A welding robot of 130 kg stands on a floor stand made of a foot plate, a top plate and the upright between them. This brief is for the upright.

- The robot's mounting face lies 450 mm above the floor.
- The foot plate is 400 mm square and 15.88 mm thick. The top plate is 350 mm square, and 15 mm thick once milled.
- The robot is held by four M16 bolts on a 250 mm square, centred on the stand. Their nuts and 30 mm washers sit under the top plate and must be reachable with a spanner.
- In a hard stop the arm bends the stand with up to 2.5 kN m in any direction, and twists it with 3.5 kN m.
- It should not sway visibly as the arm reverses.
- Indoor workshop, weld spatter, 2,000 a year.

The load comes from every side and includes twist, so I want a closed section that is equally stiff both ways. Square structural tube in S235 is that already: it needs one saw cut at each end, welds to both plates and is painted afterwards.

The nuts limit the width. They sit 125 mm out both ways, so the tube has to stay inside them. At 220 mm across, with 15.75 mm corners, it leaves about 13 mm between each washer and the tube's corner, and the nuts are open from outside.

With a 6.3 mm wall the section modulus is about 360 cm³, so 2.5 kN m gives some 7 MPa square to a side, and 9.5 MPa across the corners. Strength is not the question; the width is there for stiffness.

The exact size is set by what can be bought. S235 square tube is stocked at 220 × 220 × 6.3 mm, but not at 215.9 × 6.35 mm, which would also be about 4% less stiff.

The length is what the plates leave: 450 − 15.88 − 15 = 419.12 mm. The tube has no holes.

CAD program (CadQuery, mm):

```python
"""Pedestal column, upright: z = 0 is its lower end, on the foot plate, 15.88 mm above the floor."""

import cadquery as cq

PEDESTAL_HEIGHT = 450
COLUMN, COLUMN_WALL, COLUMN_RADIUS = 220, 6.3, 15.75  # a stock size of square tube
PLATE_THICKNESS = 15.88
SEAT_THICKNESS = 15  # of the top plate under the base, milled after welding
COLUMN_LENGTH = PEDESTAL_HEIGHT - PLATE_THICKNESS - SEAT_THICKNESS

BORE = COLUMN - 2 * COLUMN_WALL

bore = (
    cq.Workplane("XY")
    .rect(BORE, BORE)
    .extrude(COLUMN_LENGTH)
    .edges("|Z")
    .fillet(COLUMN_RADIUS - COLUMN_WALL)
)

result = (
    cq.Workplane("XY")
    .rect(COLUMN, COLUMN)
    .extrude(COLUMN_LENGTH)
    .edges("|Z")
    .fillet(COLUMN_RADIUS)
    .cut(bore)
)
```
